Mains connections under the motor of a sink grinder need an enclosure that sheds drips and keeps fingers out. From the motor's flat lower face, a rim of 93 mm bore hangs 4 mm down, with M4 threads inside it 37.5 mm left and right of centre; the plane of the machine's foot is 50 mm down. Fixed to that face are a rectifier whose tabs reach 21 mm down, centred 24 mm to the rear, a suppressor that reaches 27 mm to the right (seen from the front) and 19 mm down, and terminals 18 to 28 mm to the front. A reset switch snaps into a 13 x 17 mm opening in front, 15.5 mm down, and reaches 34 mm in. The cord's bushing needs a 12 x 10.8 mm hole at the rear, 38 mm down, in a wall of up to 2.4 mm. In front, the outer cover's sill stands 51 mm from centre and ends 45.5 mm down, leaving a gap to close. The yearly need is 30,000.

Live parts call for a flame-retardant plastic, and the deep open shape for injection moulding: PC-ABS V0 with 2 mm walls and 1 degree of draft.

The mouth is 60 x 86 mm with 19 mm corners. Its farthest point is 45.4 mm from centre, so it fits inside the 46.5 mm rim and drips fall outside the joint. Two ears, 3 mm thick, take the screws within the same rim.

At 48.5 mm deep, the box stops 1.5 mm above the foot's plane and gives the cord room to enter under the rectifier. The switch's opening has 0.2 mm of play. The cord's hole has two flats, so the bushing cannot turn. Two 3 mm holes in the floor drain any water that does get in.

A flat toe, 21 mm wide, runs forward from the bottom edge to 50.6 mm from centre and closes the gap at the sill. One slide forms the front opening and toe, another the cord's hole.

The model, in CadQuery:

```python
"""Wiring box."""

from math import radians, tan
import cadquery as cq

DRAFT = 1
SLOPE = tan(radians(DRAFT))
DECK_Z = 210  # a joint above the motor, from the plane of the machine's foot
BELL_FOOT = -54
M4_CLEAR = 4.5
MOTOR_L = 106
MOTOR_Z = DECK_Z + BELL_FOOT
REAR_Z = MOTOR_Z - MOTOR_L
BOX_W, BOX_L, BOX_H, BOX_CORNER, BOX_WALL, BOX_SCREW_X, BOX_EAR_T = 60, 86, 48.5, 19, 2, 37.5, 3
BOX_DRAIN_D, BOX_DRAIN_X = 3, 22
RESET_Z = 34.5
RESET_W = 13
RESET_H = 17
CORD_Z = 12
BUSH_D = 12
BUSH_FLATS = 10.8
TOE_W, TOE_Y = 21, 50.6


def box_wall(side, z):
    """A place on the wiring box's front (-1) or rear (1) wall, z above the plane of the machine's foot, looking outward."""
    return cq.Plane((0, side * (BOX_L / 2 - (REAR_Z - z) * SLOPE), z - REAR_Z), (1, 0, 0), (0, side, -SLOPE))


def box_room(wall):
    outline = cq.Sketch().rect(BOX_W - 2 * wall, BOX_L - 2 * wall).vertices().fillet(BOX_CORNER - wall)
    return cq.Workplane("XY").placeSketch(outline).extrude(wall - BOX_H, taper=DRAFT)


ears = cq.Workplane("XY").slot2D(2 * BOX_SCREW_X + 14, 14).extrude(-BOX_EAR_T, taper=DRAFT)

# closes the gap under the sill
toe = (
    cq.Workplane("YZ")
    .polyline([(-41, -BOX_H), (-TOE_Y, -BOX_H), (-TOE_Y, 2.5 - BOX_H), (-41, 3 - BOX_H)])
    .close()
    .extrude(TOE_W / 2, both=True)
)

reset = cq.Workplane(box_wall(-1, RESET_Z)).box(RESET_W + 0.2, RESET_H + 0.2, 8)

bush = (
    cq.Workplane(box_wall(1, CORD_Z))
    .circle(BUSH_D / 2)
    .extrude(4, both=True)
    .intersect(cq.Workplane(box_wall(1, CORD_Z)).box(BUSH_D, BUSH_FLATS, 8))
)

box = (
    box_room(0)
    .union(ears)
    .union(toe)
    .cut(box_room(BOX_WALL))
    .pushPoints([(-BOX_SCREW_X, 0), (BOX_SCREW_X, 0)])
    .hole(M4_CLEAR)
    .pushPoints([(-BOX_DRAIN_X, 0), (BOX_DRAIN_X, 0)])
    .hole(BOX_DRAIN_D)
    .cut(reset)
    .cut(bush)
)

result = box
```
